Vacuum at -80 kPa must pass from two standing hoses into a shaft turning at 120 rpm. This part is the standing body round the shaft. Heights are from the shaft's cross hole.

- Shaft: 10 mm, ground, from 12.9 below to 13.2 above; a larger diameter begins at 14.2. A groove round the cross hole, 8.8 mm across at its floor, reaches 3.3 either way; the seals' lips must run clear of it.
- To be housed: two lip seals 10 x 16 x 4, and two bearings 10 x 19 x 5 that centre the body on the shaft.
- Above it hangs a fixed 4 mm plate, underside at +5.25, with a 26 mm hole. Two shoulder screws, 4 mm across and 10 long, hang from it 16.5 mm either side of the axis. They may only stop the body turning or falling.
- The shaft can stand 0.45 mm off the plate's centre.
- Hoses: two M5 fittings, one for supply and one for a pressure switch.
- Yearly need: 300.

The seals last only if they run true to the shaft, so the body follows the shaft and not the plate. It is turned from aluminium, 25 mm long.

From each end comes a 5 mm deep bearing seat and behind it a 16 mm seal seat, bored together so that they share an axis. A 6 mm land separates the seals. A ring channel in it, 13 mm across and 3 wide, joins the cross hole to both ports at any angle. The seals begin 3 mm from the cross hole, but their lips point outward and touch the shaft at 5 to 6 mm. If the body rises by its 0.5 mm of axial play, the lower lip still keeps 4.5 mm away, clear of the groove's 3.3.

The middle is a 42 mm flange, 9.5 thick. On 10 mm shoulders that leaves 0.5 mm of axial play, and its 5.5 mm holes give 0.75 mm sideways, more than the 0.45 mm error. The upper neck, 24 mm across, passes the plate's hole with 1 mm to spare.

Two opposite flats, 16 mm from the axis, give the M5 fittings a face to seal on. They are turned 45 degrees from the hanging holes, which keeps threads and holes apart.

The model, in CadQuery:

```python
"""Rotary union. z = 0 is its lower end; the shaft's cross hole lies at z = 12.5."""

from math import cos, radians, sin
import cadquery as cq

BOTH = (-1, 1)
PITCH = {2: 0.4, 2.5: 0.45, 3: 0.5, 4: 0.7, 5: 0.8, 6: 1, 8: 1.25}
EDGE = 0.4  # lead-in chamfer of the bearing and seal seats
TAIL_D = 10
UNION_D, UNION_L, UNION_FLAT, UNION_NECK, UNION_ANGLES = 42, 25, 16, 24, (45, 225)
HANGER_L = 10
HANGER_HOLE = 5.5
UNION_FLOAT = 0.5
UNION_SCREWS = [(0, s * 16.5) for s in BOTH]
UNION_FLANGE_T = HANGER_L - UNION_FLOAT
UNION_NECK_L = (UNION_L - UNION_FLANGE_T) / 2
UNION_BORE, UNION_LAND, CHANNEL_D, CHANNEL_W = TAIL_D + 1, 6, 13, 3
LIP_SEAL_D = 16
UNION_BEARING_D = 19
UNION_BEARING_W = 5
UNION_SEAT = UNION_BEARING_D - 0.01  # M7 for 6800: a light press, which leaves the thin rings their play
PORT_THREAD = 5.5
GALLERY_D = 2.5


def heading(angle):
    return (cos(radians(angle)), sin(radians(angle)), 0)


def drill(face, diameter, depth):
    """A hole's body, from a work plane that looks out of the part."""
    return face.circle(diameter / 2).extrude(-depth)


port = UNION_L / 2

# behind each bearing an H8 seat for a shaft seal 10 x 16 x 4
bore = [
    (UNION_SEAT / 2 + EDGE, 0),
    (UNION_SEAT / 2, EDGE),
    (UNION_SEAT / 2, UNION_BEARING_W),
    (LIP_SEAL_D / 2 + EDGE, UNION_BEARING_W),
    (LIP_SEAL_D / 2, UNION_BEARING_W + EDGE),
    (LIP_SEAL_D / 2, port - UNION_LAND / 2),
    (UNION_BORE / 2, port - UNION_LAND / 2),
    (UNION_BORE / 2, port - CHANNEL_W / 2),
    (CHANNEL_D / 2, port - CHANNEL_W / 2),  # ring channel
]
outside = [
    (UNION_NECK / 2, UNION_L),
    (UNION_NECK / 2, UNION_L - UNION_NECK_L),
    (UNION_D / 2, UNION_L - UNION_NECK_L),
    (UNION_D / 2, UNION_NECK_L),
    (UNION_NECK / 2, UNION_NECK_L),
    (UNION_NECK / 2, 0),
]
union = (
    cq.Workplane("XZ")
    .polyline(bore + [(r, UNION_L - z) for r, z in reversed(bore)] + outside)
    .close()
    .revolve(360, (0, 0, 0), (0, 1, 0))
)

for angle in UNION_ANGLES:
    x, y, _ = heading(angle)
    mouth = cq.Workplane(
        cq.Plane(origin=(UNION_FLAT * x, UNION_FLAT * y, port), xDir=(-y, x, 0), normal=(x, y, 0))
    )
    union = (
        union.cut(mouth.rect(UNION_D, UNION_D).extrude(5))
        # blind thread, drilled two pitches deeper
        .cut(drill(mouth, 5 - PITCH[5], PORT_THREAD + 2 * PITCH[5]))
        .cut(drill(mouth, 5, PORT_THREAD))
        .cut(drill(mouth, GALLERY_D, UNION_FLAT))
    )

screws = (
    cq.Workplane("XY", origin=(0, 0, UNION_NECK_L))
    .pushPoints(UNION_SCREWS)
    .circle(HANGER_HOLE / 2)
    .extrude(UNION_FLANGE_T)
)

result = union.cut(screws)
```
